Each corner of our carrier has an upright motor standing above the frame. We need the fixed walls round it, 800 a year; a removable cover closes the outer side and the top.

Measure from the cover's outer face, the frame's top plane and the middle of the cover's length. The cover is 1.5 mm sheet, 204 mm long and 162 mm high, bent along its top outer edge, and reaches 148 mm inward. Four M4 screws enter it from outside, 90 mm each side of the middle, at heights of 16 and 148 mm.

The motor is 60 mm square and its top is 150 mm up. Its centre is 67 mm in and 8 mm off the middle, to one side at two corners and to the other side at the other two. It is lowered in from above, and its warm air should leave inward. At two of the corners the control box's upright steel wall stands 152 mm in, and is longer and higher than the cover; on the side to which the motor is offset it turns outward, 2 mm past the cover's end. Below are 40 mm tubes to weld to: a lengthwise one, which reaches 30 mm in, and two cross tubes, centred 86 mm from the middle on the side to which the motor is offset and 74 mm on the other. Splashes come from the wheel side.

Three walls with an open top let the motor come in from above. One blank of 1.5 mm DC01, laser-cut and folded, makes them all. The part is symmetrical about its middle, so the motor's 8 mm offset either way fits and one shroud serves all four corners.

Outside it is 204 mm long, to match the cover. So one end wall stands on its cross tube and the other 6.5 mm beyond its own; that one is welded to the lengthwise tube only, and the inner wall to both cross tubes. At the open side each end wall turns in to a 24 mm lip, 1.5 mm behind the cover's outer face, so the cover lies flat on it. The lips carry 5.4 mm holes for M4 clinch nuts on their centre lines, at ±90 mm. They are folded first, then the walls.

The walls stop 1.5 mm below the cover's top, and the lips are cut 2 mm lower to clear the inside of the cover's bend. The inner wall has a 140 x 105 mm window for the warm air, with 12 mm corner radii.

Alone, that window would fall short at the two corners by the control box. The box's wall is 4 mm away, so it leaves the air only a slit round the window's edge: 469 x 4 = 1900 mm², 13% of the window's 14,600. So each end wall has a window too, 80 mm wide and 105 mm high with the same radii, in the middle of the wall's width and at the same height as the first. At those corners the box's wall blocks one of the two, 2 mm away, and the air leaves by the other, toward the carrier's end: not inward, where the box leaves no room, but still not toward the wheel. The free window adds 8300 mm² to the slit's 1900: 10,200 in all, 70% of the first window's area. With a window in both end walls one shroud still serves all four corners.

CAD program (build123d, mm):

```python
"""Motor shroud. Three walls round a motor; the origin lies on the frame, in the outer face of the cover."""

from build123d import *

FRAME_TOP = 300
CLINCH_HOLE = {4: 5.4, 5: 6.4}
SHEET = 1.5
BEND = 2 * SHEET  # from a sheet's outer face to where its flat begins
SHROUD_L = 204
SHROUD_IN = 202
COVER_X = 350
COVER_Z = 462
SHROUD_RETURN = 24
SHROUD_WINDOW = (140, 105)  # lets the motor's warm air out
END_WINDOW = (80, 105)  # in each end wall, for the corners where the control box stands close to the first
COVER_W, COVER_H = COVER_X - SHROUD_IN, COVER_Z - FRAME_TOP
COVER_SCREWS = [(y, z) for y in (-90, 90) for z in (16, 148)]


def bent(plane, t, *points, r=None):
    """The section of a sheet, t thick, that lies to the left of a line of points; r is the inside radius of its bends."""
    r, near = r or t, [Vector(p) for p in points]
    ways = [(b - a).normalized() for a, b in zip(near, near[1:])]
    left = [Vector(-w.Y, w.X) for w in ways]
    far = [near[0] + left[0] * t, *(p + (a + b) * (t / (1 + a.dot(b))) for p, a, b in zip(near[1:], left, left[1:])), near[-1] + left[-1] * t]
    outside = [a.cross(b).Z > 0 for a, b in zip(ways, ways[1:])]
    with BuildSketch(plane) as section:
        with BuildLine():
            FilletPolyline(*near, radius=[r + t * o for o in outside])
            FilletPolyline(*far, radius=[r + t * (not o) for o in outside])
            Line(near[0], far[0])
            Line(near[-1], far[-1])
        make_face()
    return section.sketch


def pierce(plane, d, points, depth=10):
    """Round holes that reach depth to each side of a plane."""
    with BuildSketch(plane) as holes:
        with Locations(*points):
            Circle(d / 2)
    extrude(holes.sketch, depth, both=True, mode=Mode.SUBTRACT)


def along(x):
    """The upright plane along the vehicle at x; its coordinates are y and z."""
    return Plane.YZ.offset(x)


with BuildPart() as shroud:
    end, lip = SHROUD_L / 2, SHROUD_L / 2 - SHROUD_RETURN
    plan = bent(Plane.XY, SHEET, (-SHEET, lip), (-SHEET, end), (-COVER_W, end), (-COVER_W, -end), (-SHEET, -end), (-SHEET, -lip))
    extrude(plan, COVER_H - SHEET, dir=(0, 0, 1))
    with Locations((0, 0, COVER_H)):  # room for the cover's bend
        Box(6 * BEND, SHROUD_L, 2 * BEND + 1, mode=Mode.SUBTRACT)
    pierce(along(0), CLINCH_HOLE[4], COVER_SCREWS)
    with BuildSketch(along(-COVER_W)):
        with Locations((0, COVER_H / 2)):
            RectangleRounded(*SHROUD_WINDOW, 12)
    extrude(amount=SHEET, mode=Mode.SUBTRACT)
    with BuildSketch(Plane.XZ):
        with Locations((-(COVER_W + SHEET) / 2, COVER_H / 2)):
            RectangleRounded(*END_WINDOW, 12)
    extrude(amount=SHROUD_L, both=True, mode=Mode.SUBTRACT)  # through both end walls

result = shroud.part
```
